Two linear ball bushings must stay at the two ends of one long bore, and we need the piece that keeps them apart.

The bore is 28.01 mm in diameter and goes right through an aluminium carriage 107 mm long. Each bushing is 28 mm outside and 37 mm long, and slides in freely. A thin plate screwed on each end face of the carriage shuts them in. A 16 mm hardened shaft runs through both bushings and must not touch your piece.

The only load is the drag of the bushings' seals, a few newtons along the bore, in both directions. The end plates must lie flat on the carriage, so the stack may not push them off. We build 400 machines a year, with one such bore in each.

The piece only has to fill the gap between two bushings, so a plain ring of aluminium tube, sawn to length and deburred, is enough.

The gap is 107 − 2 x 37 = 33 mm. I make the sleeve 32.6 mm long: the 0.4 mm left over lets both end plates lie flat, and is all that the bushings can shift.

Outside it is 27 mm, 1 mm under the bore, so it drops in and needs no turning to a fit. The wall is 2 mm, which gives a bore of 23 mm and keeps the sleeve clear of the 16 mm shaft even when it lies on the bottom of the carriage's bore. The 2 mm ring still bears on the bushings' outer shells. A few newtons of seal drag are nothing for that section.

The model, in OpenSCAD:

```openscad
// Lower sleeve.

$fn = 96;

STACK_PLAY = 0.4;
LM16 = [16, 28, 37];
CARRIAGE_X = [-43, 64];

SLEEVE_WALL = 2;
SLEEVE_PLAY = 1;
bushing = LM16;
limits = CARRIAGE_X;

eps = 0.01;

// A plain ring, standing on z = low.
module sleeve(bore, outside, low, high) {
    translate([0, 0, low])
        difference() {
            cylinder(d = outside, h = high - low);
            translate([0, 0, -eps])
                cylinder(d = bore, h = high - low + 2 * eps);
        }
}

d = bushing[1] - SLEEVE_PLAY;
sleeve(d - 2 * SLEEVE_WALL, d, 0, limits[1] - limits[0] - 2 * bushing[2] - STACK_PLAY);
```
